A video transmitter, 38 mm wide, 44 mm long and 37.6 g, lies on a thermal pad in a quadcopter's bay, and this part holds it in place from above. Take the centre of its top face as datum, nose toward -y. The bay's roof is 5.1 mm up and presses down through foam strips, 24 by 6 mm, which want squeezing from 5 to 3.5 mm. Round posts of 9 mm stand at (±17, -26.75) and (±18, 26.75), and a wall crosses at y = -27.75. The rear posts can turn on their axes unless something bears on their inner flats, at x = ±13.3 from y = 22.25 to 31.25. Two antenna plugs, 3.6 mm across, leave the rear face at x = ±9.5, 2.7 mm down, and a USB socket opens on one side from 5 mm down. The transmitter gives off 7 W, and bumps reach 20 g. Yearly need: 400.

Holding 37.6 g at 20 g means only about 7 N, so the part can be thin, and 400 a year don't pay for a mould. It is sintered in PA12.

It is an open frame, 1.6 mm thick, which with 3.5 mm of foam fills the 5.1 mm under the roof. A window of 35 by 31 mm leaves most of the transmitter's top bare to the air.

Lips on all four sides reach 2.7 mm down with 0.2 mm of play and a lead-in. That keeps them above the USB socket. The rear lip is only 13 mm wide, so it passes between the antenna plugs.

The posts locate the frame. Its shoulders stand 0.25 mm from them fore and aft, and a broad front tongue fits between the front pair with 0.3 mm each side. Two narrow rear tongues lie 0.3 mm from the flats of the rear posts and stop them turning.

The model, in build123d:

```python
"""Video sleeve. An open frame on the transmitter's top; its lips hold the transmitter, and its tongues lie between the posts. Its origin is the centre of that top. The posts and the wall are given from the quadcopter's own origin, where the transmitter's centre lies at y = VIDEO_Y."""

from build123d import *

FRONT_POST = (17, -59)
MID_POST = (18, -5.5)
PRINT_PLAY = 0.4
SLEEVE_D = 9
WALL_BACK = -60
VIDEO_W = 38
VIDEO_L = 44
VIDEO_Y = (FRONT_POST[1] + MID_POST[1]) / 2
CASE_WALL, CASE_LIP, CASE_BAR, CASE_RAIL, CASE_LEAD_IN, REAR_LIP_W = 1.6, 2.7, 6.5, 1.5, 0.6, 13
TONGUE_PLAY, TONGUE_W, FLAT_OUT = 0.3, 4, 0.2


def rounded(corners):
    """A sketch through corners (x, y, radius)."""
    with BuildSketch() as sketch:
        with BuildLine():
            FilletPolyline(*[c[:2] for c in corners], radius=[c[2] for c in corners], close=True)
        make_face()
    return sketch.sketch


def mirrored(side):
    return side + [(-x, y, r) for x, y, r in reversed(side)]


side, end = (VIDEO_W + PRINT_PLAY) / 2, (VIDEO_L + PRINT_PLAY) / 2
front, rear = FRONT_POST[0] - SLEEVE_D / 2 - TONGUE_PLAY, MID_POST[0] - SLEEVE_D / 2 - FLAT_OUT - TONGUE_PLAY
nose, tail = WALL_BACK + TONGUE_PLAY - VIDEO_Y, MID_POST[1] + SLEEVE_D / 2 - VIDEO_Y
outline = [(front, nose, 0.5), (front, -VIDEO_L / 2, 0), (side + CASE_WALL, -VIDEO_L / 2, 0), (side + CASE_WALL, VIDEO_L / 2, 0),
           (rear, VIDEO_L / 2, 0), (rear, tail, 0.5), (rear - TONGUE_W, tail, 0.5), (rear - TONGUE_W, end + CASE_WALL, 1)]
with BuildPart() as sleeve:
    with BuildSketch():
        add(rounded(mirrored(outline)))
        RectangleRounded(VIDEO_W - 2 * CASE_RAIL, VIDEO_L - 2 * CASE_BAR, 2, mode=Mode.SUBTRACT)
    extrude(amount=CASE_WALL)
    for turn, out, length in ((0, side, VIDEO_L), (180, side, VIDEO_L), (90, end, REAR_LIP_W), (270, end, 2 * front)):
        with BuildSketch(Plane.XZ.rotated((0, 0, turn))):
            Polygon((out, 0), (out, CASE_LEAD_IN - CASE_LIP), (out + CASE_LEAD_IN, -CASE_LIP), (out + CASE_WALL, -CASE_LIP), (out + CASE_WALL, 0), align=None)
        extrude(amount=length / 2, both=True)

result = sleeve.part
```
